Each of a picking robot's three arm drives hangs from a flat steel base on one of these. Datum: the drive's axis at the reducer's seat, y up, z toward the motor.

- Base: its underside is y = 130. M10 screws come down at x = -50 and 55, z = -10 and 60. 8 mm dowels reach 10 mm down at x = 0, z = -10 and 60. Two cables rise through its 32 mm hole at x = 0, z = 25.
- Reducer: 130 mm square, with a 110 mm nose toward -z, four M6 screws at (±34, ±57) and a 6 mm dowel at (57, -34), 8 mm proud. Four M8 screws on a 145 mm circle, at 45°, clamp it with the motor.
- Arm: turns beyond z = -32. A 6 mm gauge pin at (54, 29) sets its zero.

Peak load is 900 N at 335 mm from the axis, 80 mm in front of the seat. The drive weighs 13 kg. We need 600 a year, with little money for tooling.

The bracket joins a vertical seat to a horizontal one and must not twist under 300 N m. At 600 a year, a sand casting in A356 wastes less metal than milling from solid and needs only a pattern.

A 25 mm plate carries the reducer and stays 7 mm clear of the arm. A top flange about 27 mm thick takes the M10 threads, 19 mm deep. Two gussets on the motor's side, 8.5 mm thick at the foot and 6 mm at the edge, tie flange and plate together. The casting draws along the drive's axis with 1° of draft.

The reducer's seat is milled first and carries the piece while the top face is cut, so the two faces are square. The 110 mm bore centres the reducer. Its dowel enters a slot of 8 × 6.04 mm that points at the axis, so it only sets the angle and can't fight the bore.

The part in CadQuery (millimetres):

```python
"""Drive bracket. Origin on the shoulder axis, at the reducer's seat; y is up."""

import math
import cadquery as cq

SHOULDER_R = 215  # from the centre line to the shoulder axes
PITCH = {2: 0.4, 3: 0.5, 4: 0.7, 5: 0.8, 6: 1.0, 8: 1.25, 10: 1.5, 16: 2.0}
LEAD = 0.5
SLIP = 0.04
GRIP = 0.02
CAST_STOCK = 2
PLATE_Z = 130
BLADE_FAR = 155
BOLT_X, BOLT_W = (165, 270), (70, 140)  # bracket screws: from the centre line, and from the arm's plane
BASE_DOWEL = 8
BASE_DOWEL_IN = 10
BRACKET_TAP = 19
SEAT_W = 80  # the reducer's seat, from the arm's plane
BRACKET_HALF, BRACKET_LOW, BRACKET_T, BRACKET_CORNER = 77, 71, 25, 10
FLANGE_Y, GUSSET_IN, GUSSET_FOOT, CAST_FLOOR, CAST_FILLET = 102, 68, -22, 2, 4
SEAT_HALF, SEAT_CORNER = 66.5, 11
ZERO_PIN, ZERO_AT = 6, (54, 29)  # a gauge pin through arm and bracket holds the arm level while its encoder is zeroed
CABLE_HOLE = 32
CABLE_W = 105
PILOT = 110
DRIVE_PCD = 145
ARM_DOWEL = 6
ARM_DOWEL_L = 16
REDUCER_BOLTS = (68, 114)
REDUCER_TAP = 15
REDUCER_DOWEL_AT = (57, -34)
DOWEL_SLOT = (8, ARM_DOWEL + SLIP)  # in the bracket, pointing at the axis: the reducer's nose centres it, and its dowel only clocks it


def tan(a):
    return math.tan(math.radians(a))


def drill_depth(pitch, depth):
    return depth + 2 * pitch


def bore(part, points, d, depth, lead):
    """Holes down from the workplane, with a lead-in chamfer."""
    return part.pushPoints(points).cskHole(d, d + 2 * lead, 90, depth)


def tapped(part, points, d, depth):
    """Blind tapped holes with their core holes."""
    core = round(d - PITCH[d] + 0.01, 1)
    return (
        part.pushPoints(points).hole(d, depth)
        .pushPoints(points).hole(core, drill_depth(PITCH[d], depth))
    )


def corners_of(length, width):
    return [(x * length / 2, y * width / 2) for x, y in ((1, -1), (1, 1), (-1, 1), (-1, -1))]


REDUCER_SCREWS = corners_of(*REDUCER_BOLTS)
DOWEL_SLOT_DEPTH, DOWEL_SLOT_ANGLE = ARM_DOWEL_L / 2 + 1, math.degrees(math.atan2(REDUCER_DOWEL_AT[1], REDUCER_DOWEL_AT[0]))
BRACKET_H = BLADE_FAR - SEAT_W
# on the top face, as (z, x)
BRACKET_BOLTS = [(w - SEAT_W, x - SHOULDER_R) for x in BOLT_X for w in BOLT_W]
BRACKET_DOWELS = [(w - SEAT_W, 0) for w in BOLT_W]
SEAT_OUTLINE = [(SEAT_HALF, -2 * BRACKET_LOW), (SEAT_HALF, SEAT_HALF),
                (-SEAT_HALF, SEAT_HALF), (-SEAT_HALF, -2 * BRACKET_LOW)]


def bracket_casting():
    """The bracket as cast, with stock on its top face: a plate, a flange and two gussets."""
    top = PLATE_Z + CAST_STOCK + (BRACKET_T + BRACKET_H) * tan(1)
    outline = [(BRACKET_HALF, -BRACKET_LOW), (BRACKET_HALF, top),
               (-BRACKET_HALF, top), (-BRACKET_HALF, -BRACKET_LOW)]
    block = (
        cq.Workplane("XY", origin=(0, 0, -BRACKET_T))
        .placeSketch(cq.Sketch().polygon(outline + outline[:1]).vertices("<Y").fillet(BRACKET_CORNER))
        .extrude(BRACKET_T + BRACKET_H, taper=1)
    )
    slope = (
        cq.Workplane("YZ")
        .polyline([(-2 * BRACKET_LOW, CAST_FLOOR), (GUSSET_FOOT, CAST_FLOOR), (FLANGE_Y, BRACKET_H),
                   (FLANGE_Y, BRACKET_H + 1), (-2 * BRACKET_LOW, BRACKET_H + 1)])
        .close()
        .extrude(BRACKET_HALF + 1, both=True)
    )
    room_h = BRACKET_H + 2 * CAST_FILLET
    draft = room_h * tan(1)
    room = (
        cq.Workplane("XY", origin=(0, FLANGE_Y - PLATE_Z, CAST_FLOOR))
        .rect(2 * GUSSET_IN, 2 * PLATE_Z)
        .workplane(offset=room_h)
        .rect(2 * (GUSSET_IN + draft), 2 * (PLATE_Z + draft))
        .loft()
        .edges()
        .fillet(CAST_FILLET)
    )
    return block.cut(slope).cut(room)


stock = (
    cq.Workplane("XZ", origin=(0, PLATE_Z, 0))
    .rect(4 * BRACKET_HALF, 4 * BRACKET_HALF)
    .extrude(-5 * CAST_STOCK)
)
seat = (
    cq.Workplane("XY")
    .placeSketch(cq.Sketch().polygon(SEAT_OUTLINE + SEAT_OUTLINE[:1]).vertices(">Y").fillet(SEAT_CORNER))
    .extrude(CAST_FLOOR + CAST_FILLET)
)
bracket = bracket_casting().cut(stock).cut(seat)

# the reducer's seat
bracket = bracket.copyWorkplane(cq.Workplane("XY"))
bracket = bore(bracket, [(0, 0)], PILOT, BRACKET_T, LEAD)
bracket = bracket.polarArray(DRIVE_PCD / 2, 45, 360, 4).hole(8, BRACKET_T)
bracket = tapped(bracket, REDUCER_SCREWS, 6, REDUCER_TAP)
slot_x, slot_y = REDUCER_DOWEL_AT
bracket = (
    bracket.pushPoints([REDUCER_DOWEL_AT])
    .slot2D(*DOWEL_SLOT, DOWEL_SLOT_ANGLE)
    .cutBlind(-DOWEL_SLOT_DEPTH)
    .edges(cq.selectors.BoxSelector((slot_x - 6, slot_y - 6, -0.1), (slot_x + 6, slot_y + 6, 0.1)))
    .chamfer(LEAD)
)
bracket = bracket.pushPoints([ZERO_AT]).hole(ZERO_PIN, BRACKET_T)

# the top face
bracket = bracket.copyWorkplane(cq.Workplane("ZX", origin=(0, PLATE_Z, 0)))
bracket = tapped(bracket, BRACKET_BOLTS, 10, BRACKET_TAP)
bracket = bore(bracket, BRACKET_DOWELS, BASE_DOWEL - GRIP, BASE_DOWEL_IN + 1, LEAD)
bracket = bracket.pushPoints([(CABLE_W - SEAT_W, 0)]).hole(CABLE_HOLE, PLATE_Z - FLANGE_Y + 1)

result = bracket
```
